Behind a robot's round base a connector plate stands open. Please enclose it, but leave its plugs in reach. One per arm, 400 a year, dry hall.

x = 0 is the base's axis, with the rear at negative x; z = 0 is the bench. The base is a Ø148 barrel on a 158 mm square foot, 12.5 high. At the top rear a lug, 19 wide, reaches x = -84 and rises past z = 151. Two ledges, 100 wide, carry the plate on spacers; they too reach x = -84, at z = 6 to 20 and 138 to 149. The plate's outer face is at x = -103; it spans y = ±54.5 and z = 10.5 to 148.5, with M3 threads at y = ±49, z = 16 and 143.

Two plugs with 30 mm rings sit at y = ±26, z = 58. Four air fittings sit at z = 26, y = -1 to 44, and reach x = -112.5. Battery cells show through the plate from z = 91 to 131; keep them covered, yet reachable for a change. Stay within x = -120.

A single sheet of 1.5 mm DC01, laser-cut and folded, makes the whole box without a weld or a tool of its own.

Its rear face lies at x = -112.5, level with the air fittings, so none of them stands out. It is 124 mm wide and 143 mm high. The side wings run forward, bend slightly inward and end close to the barrel. The lid is cut out to leave 0.8 mm round barrel and lug, and the wings stop above the foot.

The window is 104 mm wide, from z = 18.5 to 86. Beside each plug's ring that leaves 52 - 26 - 15 = 11 mm, enough for fingers.

Above the window the sheet hides the cells. The window's top edge is folded inward as a shelf, 76 mm wide, which closes most of the gap beneath them. Four M3 screws, on spacers from the plate, hold the box; with those out it draws off to the rear and the cells are free.

The part in FreeCAD (millimetres):

```python
"""Connector box."""

import math

import FreeCAD as App
import Part
from FreeCAD import Vector

CLEAR = {2: 2.4, 2.5: 2.9, 3: 3.4, 4: 4.5, 5: 5.5}
FOOT_T = 12.5
BASE_R = 74
LEDGE_X = -84
LUG_W = 19
BOX_X, BOX_Z, BOX_T, BOX_RELIEF, BOX_CORNER = -112.5, (8, 151), 1.5, 3.5, 3
BOX_PLAN = [(BOX_X, 62), (-81, 62), (-60, 56.5), (-50, 57.8)]  # outer face of each wing
WINDOW_HALF, WINDOW_Z, WINDOW_R, SHELF_HALF = 52, (18.5, 86), 10, 38  # leaves 11 mm for fingers round the plugs' 30 mm rings
BOX_STAND = 8
BOX_SCREWS = [(y, z) for y in (-49, 49) for z in (16, 143)]


def slab(outline, y0, y1):
    """An outline in the side view, from y0 to y1."""
    outline.Placement = App.Placement(Vector(0, y1, 0), App.Rotation(Vector(1, 0, 0), 90))
    return outline.extrude(Vector(0, y0 - y1, 0))


def block(x, y, z):
    """A box between these limits."""
    return Part.makeBox(x[1] - x[0], y[1] - y[0], z[1] - z[0], Vector(x[0], y[0], z[0]))


def both(half):
    return -half, half


def rounded(corners):
    """A face in the XY plane from corners (point, radius); radius 0 leaves the corner sharp."""
    bends = []
    for i, (p, r) in enumerate(corners):
        if not r:
            bends.append((p, None, p))
            continue
        u = (corners[i - 1][0] - p).normalize()
        v = (corners[(i + 1) % len(corners)][0] - p).normalize()
        half = u.getAngle(v) / 2
        a, b = p + u * (r / math.tan(half)), p + v * (r / math.tan(half))
        middle = p + (u + v).normalize() * (r / math.sin(half) - r)
        bends.append((a, middle, b))
    edges = []
    for (a, middle, b), following in zip(bends, bends[1:] + bends[:1]):
        if middle:
            edges.append(Part.Arc(a, middle, b).toShape())
        edges.append(Part.LineSegment(b, following[0]).toShape())
    return Part.Face(Part.Wire(edges))


def folded(corners, t):
    """The edge view of a sheet, bent at an inner radius of one thickness; it lies to the left of the corners."""
    face = [Vector(x, y, 0) for x, y in corners]
    ways = [(b - a).normalize() for a, b in zip(face, face[1:])]
    lefts = [Vector(-w.y, w.x, 0) for w in ways]
    back = [p + (a + b) * (t / (1 + a.dot(b))) for p, a, b in zip(face, lefts[:1] + lefts, lefts + lefts[-1:])]
    left_turns = [a.cross(b).z > 0 for a, b in zip(ways, ways[1:])]
    face_radii = [0] + [2 * t if left else t for left in left_turns] + [0]
    back_radii = [0] + [t if left else 2 * t for left in left_turns] + [0]
    return rounded(list(zip(face, face_radii)) + list(zip(back, back_radii))[::-1])


def box_flap(top):
    """Lid or floor of the connector box, beyond its bend."""
    half, start = BOX_PLAN[0][1] - BOX_RELIEF, BOX_X + 2 * BOX_RELIEF
    low, high = BOX_Z
    if not top:
        return block((start, LEDGE_X - 0.5), both(half), (low, low + BOX_T))
    edge = [(start, half)]
    for x, y in BOX_PLAN[1:]:
        if x > LEDGE_X + 5:
            edge.append((x, min(y, BOX_PLAN[2][1]) - BOX_RELIEF + 1))
        else:
            edge.append((x, y - BOX_RELIEF))
    z = high - BOX_T
    points = [Vector(x, -y, z) for x, y in edge] + [Vector(x, y, z) for x, y in edge[::-1]]
    flap = Part.Face(Part.makePolygon(points + points[:1])).extrude(Vector(0, 0, BOX_T))
    flap = flap.cut(Part.makeCylinder(BASE_R + 0.8, BOX_T + 2, Vector(0, 0, z - 1)))
    return flap.cut(block((LEDGE_X - 0.8, 0), both(LUG_W / 2 + 0.8), (z - 1, high + 1)))


def box_window():
    """Round the ports, in y and z; its top edge is folded in as a shelf under the cells"""
    x = (BOX_X, BOX_X + BOX_T)
    window = block(x, both(WINDOW_HALF), WINDOW_Z)
    window = window.makeFillet(WINDOW_R, [e for e in window.Edges if abs(e.BoundBox.XLength - BOX_T) < 0.01])
    return window.fuse(block(x, both(SHELF_HALF + BOX_T), (WINDOW_Z[0], WINDOW_Z[1] + BOX_RELIEF))).removeSplitter()


low, high = BOX_Z
start = BOX_X + 2 * BOX_RELIEF

plan = folded([*BOX_PLAN[::-1], *[(x, -y) for x, y in BOX_PLAN]], BOX_T)
plan.translate(Vector(0, 0, low))
box = plan.extrude(Vector(0, 0, high - low))
box = box.makeChamfer(BOX_CORNER, [e for e in box.Edges
                                   if e.CenterOfMass.z > high - 0.01 and e.CenterOfMass.x > BOX_PLAN[-1][0] - 1])
for heights in ((low, low + BOX_RELIEF), (high - BOX_RELIEF, high)):
    box = box.cut(block((BOX_X, BOX_X + BOX_RELIEF), both(BASE_R), heights))
box = box.cut(block((LEDGE_X, 0), both(BASE_R), (0, FOOT_T + 0.8)))  # the wings clear the foot

back = slab(folded([(start, high), (BOX_X, high), (BOX_X, low), (start, low)], BOX_T), *both(BOX_PLAN[0][1] - BOX_RELIEF))
box = box.fuse(back).removeSplitter()
box = box.fuse(box_flap(True)).removeSplitter()
box = box.fuse(box_flap(False)).removeSplitter()
box = box.cut(box_window())

shelf = [(BOX_X, WINDOW_Z[1] + 2 * BOX_RELIEF), (BOX_X, WINDOW_Z[1]), (BOX_X + BOX_STAND + 1, WINDOW_Z[1])]
box = box.fuse(slab(folded(shelf, BOX_T), *both(SHELF_HALF))).removeSplitter()
for y, z in BOX_SCREWS:
    box = box.cut(Part.makeCylinder(CLEAR[3] / 2, BOX_T, Vector(BOX_X, y, z), Vector(1, 0, 0)))

result = box.removeSplitter()
Part.show(result)
```
